This part holds the motor of a robot arm's base joint and centres its strain wave gear. Heights run from the casting's mounting face, plus toward the gear.

- Casting: bore 121; twelve M5 threads on a 132 circle, the first 15 degrees from a 3 mm dowel at radius 66.
- Gear: 142 across, seated at +5, pilot bore 121. Inside it a thin diaphragm flexes at +8.4. It must be centred within 0.01.
- Front bearing: 42 × 7, from 0 to +7, free to slide before a spring washer 1.2 high.
- Shaft seal: 37 × 4, ending at +13, on a 30 mm shaft.
- Stator: 104 across, stack from −5.5 to −20.5, windings 99 across from −1.5 to −24.5. It runs on 200 V and needs 1.5 mm from metal.
- End plate: at −30, with a 104 spigot 4 long and four M3 screws on a 112 circle, the first 15 degrees from the dowel.

The gear's screws pass through to the casting and carry 484 N m at peak. We need 300 a year.

Everything here shares one axis, so I turn it from 6061-T6. Stator, bearing and casting pilot come in one chucking, and the gear's pilot is clocked to them in the second.

The 104 bore has a 7.5 mm wall, which leaves room for the M3 threads in its end. A ledge 0.75 mm high stops the stack at −5.5, and the windings stay clear of the web.

The flange is 5 mm thick and clamped between gear and casting. At 484 N m each of the twelve screws has to hold 484/(0.066 × 12) = 611 N by friction.

The gear's pilot is 120.99 across, for 0.01 of play. Under the gear's edge a 2 mm rim stands at full height. Inside it the face lies 1 mm deeper, so the diaphragm can flex. The bearing seat is 8.2 deep, which is the bearing plus its washer. A 48 mm nose carries the seal forward to +13.

The part in FreeCAD (millimetres):

```python
"""Motor housing 32."""

import math
import FreeCAD as App
import Part
from FreeCAD import Vector

CLOSE = 0.01  # comes off the spigot that centres the gear, on the diameter
CAST_SLIP = 0.08  # comes off a pilot whose bore is milled in a casting, on the diameter
LEAD_IN = 0.5
PITCH = {2: 0.4, 3: 0.5, 4: 0.7, 5: 0.8, 6: 1.0, 8: 1.25, 10: 1.5}
CLEARANCE = {3: 3.4, 4: 4.5, 5: 5.5, 6: 6.5, 8: 9, 10: 11}
BEARING_W = 7
SEAL_W = 4
WAVE_WASHER_H = 1.2
MOTOR_WALL, END_WINDING, WINDING_GAP = 7.5, 4, 1.5  # basic insulation of a 200 V drive, 2.5 kV impulse
STACK_LEDGE = 0.75
PILOT_LENGTH, NOSE_LENGTH = 4, 13
GEAR_PILOT_W, DIAPHRAGM_ROOM = 2, 1  # a hat gear sits on a narrow rim; the face inside it lies deeper, under the flexing diaphragm
PLATE_SPIGOT = 4

# What several sizes of drive share along the axis: diameters
shaft, bearing, seal = 30, 42, 37
nose = bearing + 6

# Hollow servo drive with a hat-type strain wave gear. z = 0 is its mounting face, +z its output.
d, circle, screw, screws = 142, 132, 5, 12
stator, stator_length = 104, 23
flange_t, brim_t = 5, 4
body = stator + 2 * MOTOR_WALL
pilot = body + 2
brim_bore = circle - 2 * screw - 1
# Stations toward the output
z_pilot = flange_t + brim_t - 0.8
# Stations toward the encoder
z_wall = -stator_length - 2 * WINDING_GAP
z_plate = z_wall - PLATE_SPIGOT
Z_STACK = -WINDING_GAP - END_WINDING


def polar(r, degrees):
    return r * math.cos(math.radians(degrees)), r * math.sin(math.radians(degrees))


def bolt_circle(d, count, start=None):
    start = 180 / count if start is None else start
    return [polar(d / 2, start + 360 * k / count) for k in range(count)]


def chamfered(profile):
    """A closed profile of (diameter, z) or (diameter, z, chamfer), as points in the XZ plane with the chamfers cut."""
    corners, out = [Vector(p[0] / 2, 0, p[1]) for p in profile], []
    for k, (p, here) in enumerate(zip(profile, corners)):
        beside = (corners[k - 1], corners[(k + 1) % len(corners)])
        out += [here + (q - here).normalize() * p[2] for q in beside] if len(p) > 2 else [here]
    return out


def turned(profile):
    """The profile revolved about the z axis."""
    points = chamfered(profile)
    section = Part.Face(Part.makePolygon(points + points[:1]))
    return section.revolve(Vector(0, 0, 0), Vector(0, 0, 1), 360)


def tube(bore, d, z0, z1):
    return [(bore, z0), (d, z0), (d, z1), (bore, z1)]


def drills(points, d, z0, z1):
    return [Part.makeCylinder(d / 2, z1 - z0, Vector(x, y, z0)) for x, y in points]


def blind_taps(m, points, start):
    """Tapped holes going up from start, with the drill before the tap, which goes in deeper."""
    end = start + 2 * m + 1
    return drills(points, m, start, end) + drills(points, m - PITCH[m], start, end + 2.5 * PITCH[m])


plate_holes = bolt_circle(stator + MOTOR_WALL + 0.5, 4, 15)
holes = bolt_circle(circle, screws)
dowel_hole = [(circle / 2, 0)]
motor_housing_holes = (blind_taps(3, plate_holes, z_plate)
                       + drills(holes, CLEARANCE[screw], 0, flange_t)
                       + drills(dowel_hole, 3, 0, flange_t))

# The front bearing floats in its seat, before a wave washer.
slip_pilot, spigot = pilot - CAST_SLIP, brim_bore - CLOSE
ledge, seal_floor = BEARING_W + WAVE_WASHER_H, NOSE_LENGTH - SEAL_W
outside = [(body, z_plate, LEAD_IN), (body, -PILOT_LENGTH), (slip_pilot, -PILOT_LENGTH, LEAD_IN), (slip_pilot, 0), (d, 0, 0.3),
           (d, flange_t, 0.3), (spigot, flange_t), (spigot, z_pilot, 0.3), (nose, z_pilot), (nose, NOSE_LENGTH, LEAD_IN)]
seal_seat = [(seal, NOSE_LENGTH, LEAD_IN), (seal, seal_floor), (shaft + 3, seal_floor), (shaft + 3, ledge)]
bearing_seat = [(bearing, ledge), (bearing, 0, LEAD_IN)]
stator_seat = [(stator - 2 * STACK_LEDGE, 0), (stator - 2 * STACK_LEDGE, Z_STACK), (stator, Z_STACK), (stator, z_plate, LEAD_IN)]
motor_housing_blank = turned(outside + seal_seat + bearing_seat + stator_seat)

diaphragm_room = turned(tube(nose + 1, brim_bore - 2 * GEAR_PILOT_W, z_pilot - DIAPHRAGM_ROOM, z_pilot))

result = motor_housing_blank.cut(motor_housing_holes).cut(diaphragm_room)
Part.show(result)
```
